A toy robot of 0.23 kg runs on two of these, so we need 400,000 a year. All x are measured outward from the robot's middle plane, in mm.

The wheel sits on a steel axle of 2.5, knurled from x 34.6 to 41.4 and ending at 41.9. The gearbox's bearing boss, 5.4 across, ends at x 30.5 and must not rub. Reach no further out than x 44.5, as the robot is 89 wide.

The wheel carries a soft tyre with a tread of 49. The tyre's bead is 2.9 wide, from x 35.45 to 38.35, with a bore of 43.6 as moulded. Its tread reaches 0.65 further inboard, and its underside there stands 0.9 out from the bore. The tyre must not creep or come off when a child scrubs the robot sideways.

Worst loads are 10 N down, from a hand on the robot, and 150 N mm on the axle, where a clutch slips. The outer face is in full view and carries the team colour.

Colour and a clean face point to moulded ABS, here in team red. The bore is 2.46 mm, a 0.04 mm press on the axle. It sits on about 11 mm of it, 6.8 mm of that knurled, because the hub reaches inward to x 30.8. That leaves 0.3 mm to the bearing boss.

The tyre lies in a groove with a floor of 44 mm, so it is stretched by 0.4 mm. The groove is 2.6 mm wide for a bead of 2.9 mm and clamps it from both sides. Its inner wall is a low lip that hides under the tread; its outer wall is the drum, 46.2 mm across, 1.1 mm proud of the groove's floor and 1.4 mm clear of the ground. Two split slides in the mould form this groove.

Six ribs of 0.8 mm behind the face tie the hub to the rim, so the face itself can stay thin. It is only 1.4 mm thick, and ribs of 1.2 mm, or 86% of that, would show in it as sink marks; ribs of 0.8 mm are 57%, within the 60% that is usual for ABS. The hub keeps its wall of 1.9 mm to grip the knurl, so the face gets a fine spark-eroded texture to hide what the hub still leaves.

The part in CadQuery (millimetres):

```python
"""Wheel. Along z, which points outward from the rim's inner edge at x 34.6; the hub reaches back to z -3.8."""

import math
import cadquery as cq

RIB = 1.2  # the rim's wall at its inner edge
SPOKE_T = 0.8  # the ribs behind the face of 1.4, thin enough not to sink it
DRAFT = 0.6
ROOT_R = 0.4
FAR = 90  # a cutter's reach past the piece
WHEEL_X, WHEEL_WIDTH = 34.6, 9.9
TYRE_SEAT_R = 22
LIP_R = 22.9
LIP_T = 1
SEAT_END = 3.6
DRUM_R, DISH_R, DISC_R = 23.1, 17.4, 14.7
HUB_X, HUB_D = 30.8, 6.2
PRESS = 0.04
SHAFT_D = 2.5
AXLE_SPAN = (0.05, 41.9)


def spoke_root(edge):
    """Whether an edge runs along the foot of a spoke's side, behind the face."""
    at = edge.positionAt(0.5)
    r = math.hypot(at.x, at.y)
    aside = r * abs(math.sin(math.remainder(math.atan2(at.y, at.x), math.pi / 3)))
    return r < TYRE_SEAT_R - 1 and at.z > 3.6 and 0.3 < aside < 0.45


top, hub = WHEEL_WIDTH, HUB_X - WHEEL_X
profile = (
    cq.Workplane("XY")
    .polyline([
        (0, hub), (HUB_D / 2 - 0.15, hub), (HUB_D / 2, top - 1.4), (DISC_R - 1, top - 1.7), (DISC_R, top - 3.2),
        (DISH_R + 0.5, top - 3.2), (TYRE_SEAT_R - 1.6, top - 3.9), (TYRE_SEAT_R - RIB, 0),
        (LIP_R, 0), (LIP_R, LIP_T - 0.05), (TYRE_SEAT_R, LIP_T), (TYRE_SEAT_R, SEAT_END),
        (DRUM_R, SEAT_END + 0.05), (DRUM_R - 0.05, top - 3.7),
    ])
    .threePointArc((DRUM_R - 0.45, top - 2.7), (DRUM_R - 1.4, top - 2.15))
    .lineTo(DISH_R, top - 1.1)
    .lineTo(DISH_R - 0.5, top - 1.8)
    .lineTo(DISC_R + 0.7, top - 1.8)
    .lineTo(DISC_R, top - 0.4)
    .radiusArc((1, top), -270)
    .lineTo(0, top)
    .close()
)
section = (
    cq.Sketch()
    .face(profile.val())
    .vertices(cq.selectors.BoxSelector((HUB_D / 2 - 0.1, 0, -1), (TYRE_SEAT_R - 1.5, top, 1)))
    .fillet(0.5)
    .reset()
)
wheel = cq.Workplane("XZ").placeSketch(section).revolve(360, (0, 0, 0), (0, 1, 0))

# Spokes, narrowing towards the back and kept below the dish
spoke = (
    cq.Workplane(cq.Plane((0, 0, top - 1.1), (1, 0, 0), (0, 0, -1)))
    .center((TYRE_SEAT_R + 1) / 2, 0)
    .rect(TYRE_SEAT_R - 3, SPOKE_T)
    .extrude(top - 1.1 - 3.5, taper=DRAFT)
    .cut(
        cq.Workplane("XY", origin=(DISC_R - 0.1, 0, top - 2.8))
        .box(FAR - DISC_R + 0.1, 2 * RIB, 2.8, centered=(False, True, False))
    )
)
spokes = cq.Workplane("XY").polarArray(0, 0, 360, 6).eachpoint(lambda loc: spoke.val().moved(loc))
wheel = wheel.union(spokes)
wheel = wheel.edges().filter(spoke_root).fillet(ROOT_R)

# A core-pin hole with its lead-in
bore_r, bore_end = (SHAFT_D - PRESS) / 2, AXLE_SPAN[1] - WHEEL_X
bore = (
    cq.Workplane("XZ")
    .polyline([
        (0, hub), (bore_r + 0.3, hub), (bore_r, hub + 0.3 / math.tan(math.radians(40))),
        (bore_r, bore_end), (0, bore_end),
    ])
    .close()
    .revolve(360, (0, 0, 0), (0, 1, 0))
)

# The outer face has a fine spark-eroded texture, not drawn
result = wheel.cut(bore)
```
